Needed: 200,000 small rollers a year that keep the tail of a household floor robot off the ground. Each turns on a fixed steel pin 3 mm in diameter, set 5.5 mm above the floor, in a window 20.8 mm wide and 11.8 mm long. The pin doesn't swivel, so the roller is dragged sideways whenever the robot turns on the spot. It normally carries a few newtons at 0.31 m/s, but up to 100 N when somebody leans on the machine at rest. It must not mark floors and gets no lubricant.

Sideways dragging decides the material and the edges. Acetal slides easily both over the floor and on the steel pin, so one moulded piece serves as tread and bearing.

The pin's height makes it 11 mm across. It is 20 mm long, which leaves 0.4 mm at each side of the window. A slight crown, 0.3 mm on the radius, and 1 mm rounded ends keep sharp corners off the floor when it is dragged.

The 100 N comes at rest, so it is a matter of strength and not of wear. The roller stays solid, with 3.9 mm between bore and tread; at this size that is a fair price for a simple mould. The bore is 3.15 mm in the middle and widens toward both ends for the core pins. The mould parts at the crown.

The model, in CadQuery:

```python
"""Rear roller, drawn upright: the pin's axis is z, and z = 0 lies midway along the roller."""

import math

import cadquery as cq

DRAFT = 0.6  # degrees
PIN_D = 3
REAR_ROLLER_D = 11
REAR_ROLLER_W = 20


def running_bore(half):
    """Runs on a 3 mm pin; it opens toward both ends."""
    r = (PIN_D + 0.15) / 2
    mouth = r + half * math.tan(math.radians(DRAFT))
    return (
        cq.Workplane("XZ")
        .polyline([(0, -half), (mouth, -half), (r, 0), (mouth, half), (0, half)])
        .close()
        .revolve(360, (0, 0, 0), (0, 1, 0))
    )


r, half = REAR_ROLLER_D / 2, REAR_ROLLER_W / 2
roller = (
    cq.Workplane("XZ")
    .polyline([(0, -half), (r - 0.3, -half), (r, 0), (r - 0.3, half), (0, half)])
    .close()
    .revolve(360, (0, 0, 0), (0, 1, 0))
    .faces("<Z or >Z")
    .edges("%CIRCLE")
    .fillet(1)
    .cut(running_bore(half))
)

result = roller
```
